Please design the planet for a small, reversible reducer in a robot joint. Three run in each unit, so 60,000 a year.

It meshes with a sun of 12 teeth (profile shift +0.4) and a fixed ring of 81 teeth (shift +0.14), both module 0.4 and 20°, at a centre distance of 9.4 mm. It turns on a drawn needle bush, 8 mm outside and 8 mm long, pressed into it. Hard washers stand 8.2 mm apart on either side, and the carrier leaves a round room of 15.2 mm.

At peak each mesh carries about 305 N, on opposite flanks of the teeth, in both directions of travel. Speed on the pin is 860 rpm. It is greased for life, and total play at the robot's joint must stay small.

Each tooth is bent one way by the sun and the other way by the ring, so it needs a tough core under a hard flank. That points to 16MnCr5, turned, hobbed and case-hardened. Hobbing suits 60,000 open spur gears a year.

At 9.4 mm the ring fixes the count: 81 − 2 × 9.4 / 0.4 = 34 teeth, with the ring's own shift of 0.14. That shift also closes the mesh with the sun at the same centre distance. The tips reach 14.5 mm, 0.35 mm clear of the carrier all round.

The gear is 8 mm wide, as long as its bush, which leaves 0.1 mm of float at each washer. The bore is ground to 7.98 mm for a light press, with 2.4 mm of steel between it and the tooth roots. Bore and faces are ground after hardening, so the teeth run true. Teeth are thinned by only 0.01 mm to keep play low.

The model, in build123d:

```python
"""Planet gear."""

import math
from build123d import *

EDGE = 0.3
MODULE = 0.4
PLANET_TEETH = 34
PLANET_SHIFT = 0.14
BACKLASH = 0.01
PRESSURE_ANGLE = 20
PLANET_W = 8
BUSH_OD = 8
BUSH_PRESS = 0.02


def polar(r, degrees):
    return r * math.cos(math.radians(degrees)), r * math.sin(math.radians(degrees))


def flank(module, teeth, shift, thinned, root, tip, steps):
    """(radius, half angle of the tooth in degrees) along an involute flank."""
    alpha = math.radians(PRESSURE_ANGLE)
    base = module * teeth / 2 * math.cos(alpha)
    at_base = (math.pi / 2 + 2 * shift * math.tan(alpha) - thinned / module) / teeth + math.tan(alpha) - alpha
    first, last = (math.sqrt((max(r, base) / base) ** 2 - 1) for r in (root, tip))
    rolls = [first + (last - first) * k / steps for k in range(steps + 1)]
    return [(base * math.hypot(1, t), math.degrees(at_base - t + math.atan(t))) for t in rolls]


def tip_d(module, teeth, shift=0):
    return module * (teeth + 2 + 2 * shift)


def root_d(module, teeth, shift=0):
    return module * (teeth - 2.5 + 2 * shift)


def toothed(teeth, side, root, z):
    """A wheel's outline at height z from one flank, with a tooth on +x."""
    edges = []
    for k in range(teeth):
        middle, after = k * 360 / teeth, (k + 1) * 360 / teeth
        rising, falling = ([Vector(*polar(r, middle + way * a), z) for r, a in side] for way in (-1, 1))
        for run in (rising, falling):
            edges += [Edge.make_three_point_arc(*run[i:i + 3]) for i in range(0, len(run) - 1, 2)]
        edges.append(Edge.make_three_point_arc(rising[-1], (*polar(side[-1][0], middle), z), falling[-1]))
        feet = [Vector(*polar(root, a), z) for a in (middle - side[0][1], middle + side[0][1], after - side[0][1])]
        if side[0][0] > root + 1e-6:
            edges += [Edge.make_line(feet[0], rising[0]), Edge.make_line(falling[0], feet[1])]
        edges.append(Edge.make_three_point_arc(feet[1], (*polar(root, (middle + after) / 2), z), feet[2]))
    return Face(Wire(edges))


def spur_outline(module, teeth, shift, backlash, z=0):
    root, tip = root_d(module, teeth, shift) / 2, tip_d(module, teeth, shift) / 2
    return toothed(teeth, flank(module, teeth, shift, backlash, root, tip, 4 if teeth < 20 else 2), root, z)


with BuildPart() as planet:
    extrude(spur_outline(MODULE, PLANET_TEETH, PLANET_SHIFT, BACKLASH), amount=PLANET_W, dir=(0, 0, 1))
    Hole((BUSH_OD - BUSH_PRESS) / 2)
    chamfer(planet.edges().filter_by(GeomType.CIRCLE).filter_by(lambda e: e.is_closed), EDGE)

result = planet.part
```
